This part closes the rear of a 60 mm servo motor's housing and carries the rear bearing, a holding brake in front and an encoder behind; 100,000 are needed a year. Take the housing's rear face as zero, rearward positive. The housing has a 56.6 mm bore 6 deep and M3 threads at (26.8, −16.3) and its quarter turns. The rear cover starts at +6 with a 53.6 mm bore 4 deep, and its M3 screws stand at (26.8, 16.3) and quarter turns. The motor's four M5 mounting screws, on a 70 mm circle at 45° and quarter turns, are driven from behind, past this part's corners.

The bearing, 28 mm across and 8 wide, lies from −1.5 to +6.5 and brings 92 N radially and 110 N rearward. The brake's face is at −4.5, with a 34 mm recess 1.8 deep and three M3 threads at radius 20.5 (60°, 180°, 300°); it holds 1.5 N·m. The encoder carrier sits at +9.5 on a 23.9 mm spigot 1.5 long, with M2 screws at radius 20.5 (0°, 120°, 240°). Both outer joints must be watertight.

One piece has to line up housing, bearing, brake and encoder, so all its seats are turned on one casting. It is die-cast in A380, painted, then machined from both sides.

The spigots are 56.56 and 53.56 mm, 0.04 under their bores. Each has a groove for a 1 mm O-ring that leaves 0.8 mm of room, a squeeze of a fifth. The bearing seat is 27.99 mm for a light press. A shoulder behind it takes the 110 N, and a circlip groove in front keeps the bearing in. The shoulder's 24 mm bore also centres the encoder carrier.

A ring pocket from the rear, with 3° of draft, leaves a 3 mm wall toward the brake and avoids a thick lump of metal. Three pads raise that wall to 4 mm under the brake's screws. Three bosses bridge the pocket for the M2 threads. The rim between housing and cover is 6 mm thick, with plain holes for the shield's screws and M3 threads for the cover's.

CAD program (CadQuery, mm):

```python
"""Rear shield.

z runs rearward from the motor's mounting face; the housing's rear face, the brief's zero, is at z = 97.
"""

import math
import cadquery as cq

PITCH = {2: 0.4, 3: 0.5, 4: 0.7, 5: 0.8, 10: 1}  # of the threads, by diameter
LEAD_IN = 0.4
FRAME = 60
HALF = FRAME / 2
LOBE_W, LOBE_LEAN, LOBE_R, RELIEF_R = 38.6, 2, 1.5, 30.5
CAST_DRAFT, CORE_DRAFT, CAST_FILLET = 1.5, 3, 0.8
CORNER_SCREW = (26.8, 16.3)  # out from the axis and along a lobe; shield screws at one corner, cover screws at the other
HOUSING_L = 97
MOUTH_D = 56.6
BRAKE_FACE_Z, BRAKE_PILOT_D, BRAKE_PILOT_H = 92.5, 34, 1.5
REAR_BEARING, REAR_BEARING_Z, REAR_SEAT_D = (12, 28, 8, 17.1), 95.5, 27.99  # 6001, the fixed one, in a seat M6; both fits take 7 of the 11 to 25 um of class C3
REAR_SHOULDER_Z = REAR_BEARING_Z + REAR_BEARING[2]
BORE_CLIP_GROOVE, BORE_CLIP_SLOT = 29.4, 1.3  # DIN 472
ENCODER_FACE_Z, SHOULDER_BORE = 106.5, 24
SPIGOT_PLAY = 0.04
GROOVE_W = 1.4
FRONT_RING_D, FRONT_GROOVE_Z, REAR_RING_D, REAR_GROOVE_Z = 55, 94, 52, 104
POCKET_D, POCKET_HUB_D, POCKET_Z = 48.8, 33.4, 95.5
PAD_H, PAD_W, BOSS_W = 1, 7, 5
INNER_SCREW_R, BRAKE_SCREW_ANGLE, CARRIER_SCREW_ANGLE = 20.5, 60, 0
CARRIER_THREAD = (2, 5.2, 6)
CLEAR_M3 = 3.4
COVER_Z = 103
COVER_MOUTH_D = 53.6


def level(z):
    return cq.Workplane("XY", origin=(0, 0, z))


def slope(angle):
    return math.tan(math.radians(angle))


def polar(r, angle):
    return (r * math.cos(math.radians(angle)), r * math.sin(math.radians(angle)))


def corners(side):
    """The four screws at one corner of each lobe: side -1 the shield's, +1 the cover's."""
    out, along = CORNER_SCREW[0], side * CORNER_SCREW[1]
    return [(out, along), (-along, out), (-out, -along), (along, -out)]


def inner_screws(angle):
    return [polar(INNER_SCREW_R, angle + 120 * k) for k in range(3)]


def turned(*points):
    """A solid turned about z, from its section's corners as (radius, z)."""
    return cq.Workplane("XZ").polyline(points).close().revolve(360, (0, 0, 0), (0, 1, 0))


def tapped(d, thread, depth):
    """A blind tapped hole that goes down from z = 0, with its drill's point."""
    core = (d - PITCH[d]) / 2
    return turned((0, 0), (d / 2, 0), (d / 2, -thread), (core, -thread), (core, -depth), (0, -depth - core * slope(20)))


def body_section():
    """Four lobes, with the corners relieved for the mounting screws."""
    root = LOBE_W / 2 + HALF / 2 * slope(LOBE_LEAN)
    lobe = [(HALF / 2, -root), (HALF, -LOBE_W / 2), (HALF, LOBE_W / 2), (HALF / 2, root), (HALF / 2, -root)]
    section = cq.Sketch().circle(RELIEF_R).rect(FRAME, FRAME, mode="i")
    for angle in (0, 90, 180, 270):
        section = section.polygon(lobe, angle)
    return section.clean().vertices().fillet(LOBE_R).reset()


def shield_front():
    """The turned outline from the brake's pilot to the rim, as (radius, z)."""
    spigot, nose = (MOUTH_D - SPIGOT_PLAY) / 2, BRAKE_FACE_Z - BRAKE_PILOT_H
    pilot = (BRAKE_PILOT_D - SPIGOT_PLAY) / 2
    return [(pilot - LEAD_IN, nose), (pilot, nose + LEAD_IN), (pilot, BRAKE_FACE_Z), (spigot - LEAD_IN, BRAKE_FACE_Z), (spigot, BRAKE_FACE_Z + LEAD_IN), (spigot, HOUSING_L)]


def shield_rear():
    spigot = (COVER_MOUTH_D - SPIGOT_PLAY) / 2
    return [(spigot - 0.3, ENCODER_FACE_Z), (spigot, ENCODER_FACE_Z - 0.3), (spigot, COVER_Z)]


def shield_bore():
    nose, bore = BRAKE_FACE_Z - BRAKE_PILOT_H, REAR_SEAT_D / 2
    return [(bore + LEAD_IN, nose), (bore, nose + LEAD_IN), (bore, REAR_SHOULDER_Z), (SHOULDER_BORE / 2, REAR_SHOULDER_Z), (SHOULDER_BORE / 2, ENCODER_FACE_Z)]


def drafted_block(top, width):
    """A block that widens downward from its top to below the pocket's floor."""
    height = top - POCKET_Z + 1
    spread = 2 * height * slope(CORE_DRAFT)
    return level(top).rect(12, width).workplane(offset=-height).rect(12 + spread, width + spread).loft().val()


def shield_pocket():
    """The ring pocket, bridged by three bosses for the encoder and three pads for the brake's screws."""
    face, pad_z = ENCODER_FACE_Z, POCKET_Z + PAD_H
    floor = (face - POCKET_Z) * slope(CORE_DRAFT)
    pocket = turned((POCKET_HUB_D / 2 + floor, POCKET_Z), (POCKET_D / 2 - floor, POCKET_Z), (POCKET_D / 2, face), (POCKET_HUB_D / 2, face))
    for top, width, angle in ((face, BOSS_W, CARRIER_SCREW_ANGLE), (pad_z, PAD_W, BRAKE_SCREW_ANGLE)):
        block = drafted_block(top, width)
        pocket = pocket.cut(
            cq.Workplane("XY")
            .polarArray(INNER_SCREW_R, angle, 360, 3)
            .eachpoint(lambda loc: block.moved(loc))
        )
    # the core's outside edges below its mouth are the casting's inside corners; the pads' top edges stay sharp
    return (
        pocket.edges()
        .filter(lambda e: e.Center().z < face - 0.1)
        .filter(lambda e: e.geomType() == "CIRCLE" or abs(e.Center().z - pad_z) > 0.01)
        .fillet(CAST_FILLET)
    )


nose = BRAKE_FACE_Z - BRAKE_PILOT_H
shield = (
    level(HOUSING_L)
    .placeSketch(body_section())
    .extrude(COVER_Z - HOUSING_L, taper=CAST_DRAFT)
    .union(turned((0, nose), *shield_front(), (0, HOUSING_L)))
    .union(turned((0, ENCODER_FACE_Z), *shield_rear(), (0, COVER_Z)))
    .cut(shield_pocket())
)

# bearing seat and grooves
shield = shield.cut(turned((0, nose), *shield_bore(), (0, ENCODER_FACE_Z)))
shield = shield.cut(level(REAR_BEARING_Z - BORE_CLIP_SLOT).circle(BORE_CLIP_GROOVE / 2).extrude(BORE_CLIP_SLOT))
for root, z in ((FRONT_RING_D, FRONT_GROOVE_Z), (REAR_RING_D, REAR_GROOVE_Z)):
    shield = shield.cut(level(z).circle(FRAME / 2).circle(root / 2).extrude(GROOVE_W))

# holes
shield = (
    shield
    .cut(level(HOUSING_L).pushPoints(corners(-1)).circle(CLEAR_M3 / 2).extrude(COVER_Z - HOUSING_L))
    .cut(level(HOUSING_L).pushPoints(corners(1)).circle(3 / 2).extrude(COVER_Z - HOUSING_L))  # M3
    .cut(level(BRAKE_FACE_Z).pushPoints(inner_screws(BRAKE_SCREW_ANGLE)).circle(CLEAR_M3 / 2).extrude(POCKET_Z + PAD_H - BRAKE_FACE_Z))
)
for x, y in inner_screws(CARRIER_SCREW_ANGLE):
    shield = shield.cut(tapped(*CARRIER_THREAD).translate((x, y, ENCODER_FACE_Z)))

result = shield
```
